Job: join a camera gimbal to its drone through four rubber dampers. 400 needed a year.

Positions are from the gimbal's yaw axis, with y toward the lens:
- The aircraft has four M3 standoffs at x = ±35, y = ±22 mm.
- The dampers sit at x = ±33.5, y = ±35. Each has an 8 mm neck with a groove 1.5 mm long, and is pulled through from one side.
- The yaw drum passes through this part's plane. It is 38 mm in diameter, and a bump on it turns at 19.9 mm radius. It must be free to sway 6 mm any way.
- The drum carries an arm that overhangs it, and this part is fitted after the arm.
- A 50 N hand on the camera puts up to 33 N on one damper, square to the plane.
- Outdoor use, dry and dusty.

The arm is already in place, so a closed ring cannot pass over it. I make the plate a horseshoe: a 59 mm hole with a 46.5 mm mouth toward the lens. It slides in from behind and passes the 38 mm drum with 4.2 mm on either side. Once home, the nearest edge is 8.6 mm from the turning bump, enough for 6 mm of sway.

The damper's groove asks for 1.5 mm of thickness, so I check that this is enough. A damper is 13.1 mm from its standoff: 33 × 13.1 = 432 N·mm. Across the front prong, 16 mm wide less the 3.2 mm hole, the section modulus is 12.8 × 1.5²/6 = 4.8 mm³, which gives 90 MPa. Even doubled at the hole's edge, that is two thirds of 6061-T6's yield of 276.

A flat outline with round holes is laser work and needs no tool. The outside is 78.6 by 81.6 mm, with corners rounded at 5.8 mm about the damper holes.

The part in build123d (millimetres):

```python
"""Airframe plate."""

from build123d import *

DAMPER_X, DAMPER_Y, EAR_R, NECK_D = 67, 70, 5.8, 8
FRAME_T = 1.5
FRAME_HOLE_D = 59
FRAME_HOLE_Y = 1
MOUTH_W = 46.5
MOUNT_X, MOUNT_Y, MOUNT_D = 70, 44, 3.2  # M3 standoffs of the aircraft
DOWN = (Align.CENTER, Align.CENTER, Align.MAX)


def corners(width, depth):
    return [(i * width / 2, j * depth / 2) for i, j in ((-1, -1), (1, -1), (1, 1), (-1, 1))]


def at(points, z):
    return [Pos(x, y, z) for x, y in points]


def drilled(places, d, depth):
    with Locations(*places):
        Cylinder(d / 2, depth, align=DOWN, mode=Mode.SUBTRACT)


with BuildPart() as plate:
    with BuildSketch():
        RectangleRounded(DAMPER_X + 2 * EAR_R, DAMPER_Y + 2 * EAR_R, EAR_R)
        with Locations((0, FRAME_HOLE_Y)):
            Circle(FRAME_HOLE_D / 2, mode=Mode.SUBTRACT)
            Rectangle(MOUTH_W, DAMPER_Y, align=(Align.CENTER, Align.MIN), mode=Mode.SUBTRACT)
    extrude(amount=FRAME_T)
    drilled(at(corners(DAMPER_X, DAMPER_Y), FRAME_T), NECK_D, FRAME_T)
    drilled(at(corners(MOUNT_X, MOUNT_Y), FRAME_T), MOUNT_D, FRAME_T)

result = plate.part
```
